In the steel base of a palletizing station, two bearers hang a floor plate under two lengthwise runners. The robot's mast stands on that plate. Design the bearer.

Datum: x = 0 on the station's midline, y = 0 at the floor plate's outer edge and positive inward, z = 0 at the runners' undersides.

- Runners: 80 mm wide, of mild steel, centred at x = ±200.
- Floor plate: 280 mm wide, 15 mm thick, of mild steel, its top at z = −120.
- A 3 mm closing sheet stands on the bearer at y = 15, between the runners.
- Side guards begin at y = 47. The deck above ends at x = ±250.
- Load: up to 12 kN, up or down, spread over the plate's width, at each hard stop of the arm.
- Indoors, with knocks from pallet trucks.
- 800 a year.

The bearer is a short beam between two runners, with its height set at 120 mm by the plate below. A standard 120 by 60 by 4 mm steel section fills that height, so one saw cut at each end makes the part, and it welds straight to both neighbours.

With 6 kN at each runner, the middle bends with 6 kN × (200 − 70) mm = 780 N m. The section modulus is some 42,000 mm³, which gives 19 MPa. S235 yields at 235, so stiffness and weld length count for more than strength.

The 60 mm width reaches 45 mm in over the floor plate and stops 2 mm short of the guards. Outside the plate's edge it leaves a 15 mm ledge, 7 mm of it flat, for the weld. At 480 mm long, the ends finish flush with the runners' outer faces, so the full width of each runner bears on it. It needs no holes.

The part in FreeCAD (millimetres):

```python
"""Bearer, drawn along Z from its end at the brief's x = -240. X is the brief's y, with its zero at y = 15; Y is up, with its zero at z = -60."""

import FreeCAD as App
import Part
from FreeCAD import Vector

BEAM = 120
BEAM_WALL = 4
BEARER_W = 60
BEARER_L = 480


def rounded_bar(w, h, radius, length):
    """A bar along Z, centred on the axis, with its four long edges rounded."""
    bar = Part.makeBox(w, h, length, Vector(-w / 2, -h / 2, 0))
    return bar.makeFillet(radius, [e for e in bar.Edges if e.BoundBox.ZLength > length / 2])


w = BEARER_W
h = BEAM
wall = BEAM_WALL
length = BEARER_L

piece = rounded_bar(w, h, 2 * wall, length)
piece = piece.cut(rounded_bar(w - 2 * wall, h - 2 * wall, wall, length))

result = piece
Part.show(result)
```
